We need the plate that closes the stern of a twin-hulled aluminium workboat, 20 a year. Sizes are from the centre line and base line.

Its edge meets the hull bottoms at height 335 and the hulls' outer sides at 1,060. At 834 it steps out to the body's sides at 1,180. From 847 it follows the body in to 910 at height 1,344, then to 717 at 1,516, under the aft deck.

The tunnel between the hulls (inner sides at 500) must let water and litter out. A beam lies across the aft face from 676 to 716. Decks at 720 and a cockpit floor at 920 (within 460 of centre) must drain aft. Cockpit walls stand at 460 to 464. A lead passes at 560 each side, height 1,420, in a grommet for a 20 mm hole.

Each drive pushes 540 N through two girders. Fresh water stands up to about 610.

One plate can close both hulls, tie them together and carry the deck's end, so I cut it whole from 4 mm 5052-H32. Laser cutting gives the stepped outline and every opening in one pass; the plate is then welded in and painted with the hull.

The tunnel opening is 980 mm wide and reaches height 676, the beam's underside. It can go no higher without baring the beam. A 10 mm margin remains inside each hull side for the weld, and the top corners have a 60 mm radius, so that no sharp corner starts a crack.

Eight scuppers of 70 x 30 mm drain the decks. Six stand at 400, 530 and 1,010 each side: one inside the cockpit wall, and one near each edge of the bay outside it, so that it drains when the boat heels. Two more serve the cockpit floor at 400. Their lower edges lie 1 mm above the decks, so little water stays behind. At 721 the lowest is about 110 mm above the highest waterline.

The two lead holes are 20 mm, to suit the grommets.

The part in FreeCAD (millimetres):

```python
"""Stern bulkhead, drawn flat: x runs to starboard from the centre line, y up from the base line, z aft from the forward face.

The named points keep the boat's axes: x to starboard, y forward, z up.
"""

import FreeCAD as App
import Part
from FreeCAD import Vector

PLATE = 4
HULL_OUT = 1060
HULL_TOP = 720
OUTER = HULL_OUT - PLATE
HULL_LID = HULL_TOP - PLATE
STERN_Y = 570
FLAT_Z = 335
BEAM_W = 40
TUNNEL_ARCH_X, TUNNEL_ARCH_Z = 490, HULL_LID - BEAM_W  # open up to the stern beam: 210 above the water unmanned, 70 with two crew
SCUPPER = (70, 30)
SCUPPER_X = (400, 530, 1010)
DECK_Z, DECK_X, SIDE_X, KNUCKLE_Z, CREASE_Y, STERN_X = 1360, 965, 1180, 1120, 1750, 650
UNDER = DECK_Z - PLATE
DECK_MID = Vector(DECK_X, CREASE_Y, UNDER)
DECK_AFT = Vector(STERN_X, 245, 1560)
KNUCKLE_AFT = Vector(SIDE_X, 900, KNUCKLE_Z)
STERN_EDGE = Vector(STERN_X, 0, DECK_Z)
CHIN_SIDE = Vector(SIDE_X, 4590, 790)
CHIN_DROP = Vector(0, -50, -55)
QUARTER_TIP_Z = 755
SHEER_AFT_Z = 835
GROMMET_HOLE = 20
WELL_FLOOR_Z = 920
STERN_WAY = (560, 1420)


def along(a, b, **where):
    """The point on the line from a to b that has the given x, y or z."""
    (axis, value), = where.items()
    i = "xyz".index(axis)
    return a + (b - a) * ((value - a[i]) / (b[i] - a[i]))


def pierce(a, b, *corners):
    """Where the line from a to b meets the plane of three corners."""
    normal = (corners[1] - corners[0]).cross(corners[2] - corners[0])
    return a + (b - a) * ((corners[0] - a).dot(normal) / (b - a).dot(normal))


QUARTER_TIP = pierce(Vector(SIDE_X, 0, QUARTER_TIP_Z), Vector(SIDE_X, 1, QUARTER_TIP_Z), KNUCKLE_AFT, DECK_AFT, STERN_EDGE)
SHEER_AFT, SHEER_FORE = along(KNUCKLE_AFT, QUARTER_TIP, z=SHEER_AFT_Z), CHIN_SIDE + CHIN_DROP


def sheer(y, x=OUTER):
    return Vector(x, y, along(SHEER_AFT, SHEER_FORE, y=y).z)


def under_aft_deck(y):
    return along(DECK_MID, DECK_AFT, y=y).z


def holes(d, points):
    """Cutters for round holes through the plate."""
    return [Part.makeCylinder(d / 2, PLATE, Vector(x, y, 0)) for x, y in points]


def rounded_box(width, height, radius, x, y):
    """A cutter through the plate, centred on x, y, with rounded corners."""
    box = Part.makeBox(width, height, PLATE, Vector(x - width / 2, y - height / 2, 0))
    return box.makeFillet(radius, [e for e in box.Edges if e.BoundBox.ZLength > PLATE / 2])


def outline(points):
    """A polygon as a face."""
    corners = [Vector(x, y, 0) for x, y in points]
    return Part.Face(Part.makePolygon([*corners, corners[0]]))


def mirrored(half):
    return [*half, *((-x, y) for x, y in reversed(half))]


aft = STERN_Y - PLATE
rise = [along(KNUCKLE_AFT, corner, y=aft) for corner in (QUARTER_TIP, DECK_AFT)]
top = (along(DECK_MID, DECK_AFT, y=aft).x, under_aft_deck(STERN_Y))
plate = outline(mirrored([(HULL_OUT, FLAT_Z), (HULL_OUT, sheer(STERN_Y).z), (SIDE_X, sheer(STERN_Y).z), *((p.x, p.z) for p in rise), top])).extrude(Vector(0, 0, PLATE))

cutters = [rounded_box(2 * TUNNEL_ARCH_X, 2 * (TUNNEL_ARCH_Z - FLAT_Z), 60, 0, FLAT_Z)]
scuppers = [(x, HULL_TOP) for x in SCUPPER_X] + [(SCUPPER_X[0], WELL_FLOOR_Z)]  # for the inner deck and the cockpit
cutters += [rounded_box(*SCUPPER, 6, x, z + 1 + SCUPPER[1] / 2) for x, z in mirrored(scuppers)]
cutters += holes(GROMMET_HOLE, mirrored([STERN_WAY]))  # cable ways

result = plate.cut(cutters)
Part.show(result)
```
